Two of these spacers carry a robot's vertical unit on its horizontal carriage, past the edge of a sheet cover. Yearly need: 600.

Take the middle of the foot as datum, x along the carriage's travel. The carriage plate is 104 mm long and 10 mm thick. It has counterbored 4.5 mm holes at x ±26 and a 5.02 mm dowel hole at x 0. Its edge is 5 mm outward of the datum. The cover's edge is 7 mm inward, and its face is 10 mm above the foot.

The vertical unit's back plate lies on top. It is 10 mm thick too, with counterbored 5.5 mm holes at x ±44 and a 5.02 mm dowel hole at x 0. One dowel should line up all three pieces.

The unit and its head weigh about 105 N, centred 110 mm ahead of the carriage. The spacers stand 170 mm apart, one above the other.

The load tilts the unit with 105 x 0.11 = 11.6 N m, so over 170 mm one spacer is pulled and the other pushed with 68 N. A plain milled aluminium bar is ample.

Its height has to clear the cover. At 18 mm the plate above runs 8 mm off the cover's face. The width is 10 mm: flush with the carriage's edge on one side and 2 mm clear of the cover on the other. The length follows the carriage's 104 mm, which leaves 8 mm from the outer screws to the ends.

Threads go right through: M4 at ±26 mm for the screws from the carriage, M5 at ±44 mm for those from the front. Offsetting the two pairs keeps the screws out of each other's way. In the middle a 4.98 mm hole grips a 5 x 30 mm dowel that stands out 6 mm at both ends, so a single ream sets both neighbours.

CAD program (build123d, mm):

```python
"""Z riser."""

import itertools
from functools import cache
from build123d import *

UP = (0, 0, 1)
DOWN = (0, 0, -1)


def pair(half, middle=0):
    return (middle - half, middle + half)


def spots(way, x, y, z):
    """A place at each x, y and z given, on a face that looks the way named."""
    values = [v if isinstance(v, (tuple, list)) else [v] for v in (x, y, z)]
    return [Location(Plane(point, z_dir=way)) for point in itertools.product(*values)]


PRESS = 0.02
SADDLE_L = 104
RISER_W = 10
RISER_H = 18
RISER_SCREW_X = 44
RISER_FOOT_X = 26
DOWEL_D = 5
RISER_TOP_HOLES = spots(UP, pair(RISER_SCREW_X), 0, RISER_H)
RISER_FOOT_HOLES = spots(DOWN, pair(RISER_FOOT_X), 0, 0)


def slab(x, y, z, mode=Mode.ADD):
    """A block between two values of each coordinate."""
    with Locations(Pos(*[sum(span) / 2 for span in (x, y, z)])):
        Box(*[abs(b - a) for a, b in (x, y, z)], mode=mode)


def turned(profile, mode=Mode.ADD, places=(Pos(),)):
    """A body of revolution about z, from its outline as (diameter, z)."""
    with BuildPart() as body:
        with BuildSketch(Plane.XZ):
            Polygon(*[(d / 2, z) for d, z in profile], align=None)
        revolve()
    with Locations(*places):
        add(body.part, mode=mode)


def bored(places, d, depth, lead_in=0):
    """Holes with a flat floor, or right through, into the face."""
    mouth = [(d + 2 * lead_in, 0), (d, -lead_in)] if lead_in else [(d, 0)]
    turned([(0, 0), *mouth, (d, -depth), (0, -depth)], Mode.SUBTRACT, places)


@cache
def make_riser():
    with BuildPart() as riser:
        slab(pair(SADDLE_L / 2), pair(RISER_W / 2), (0, RISER_H))
        bored(RISER_TOP_HOLES, 5, RISER_H)
        bored(RISER_FOOT_HOLES, 4, RISER_H)
        bored([Pos(0, 0, RISER_H)], DOWEL_D - PRESS, RISER_H)
    return riser.part


result = make_riser()
```
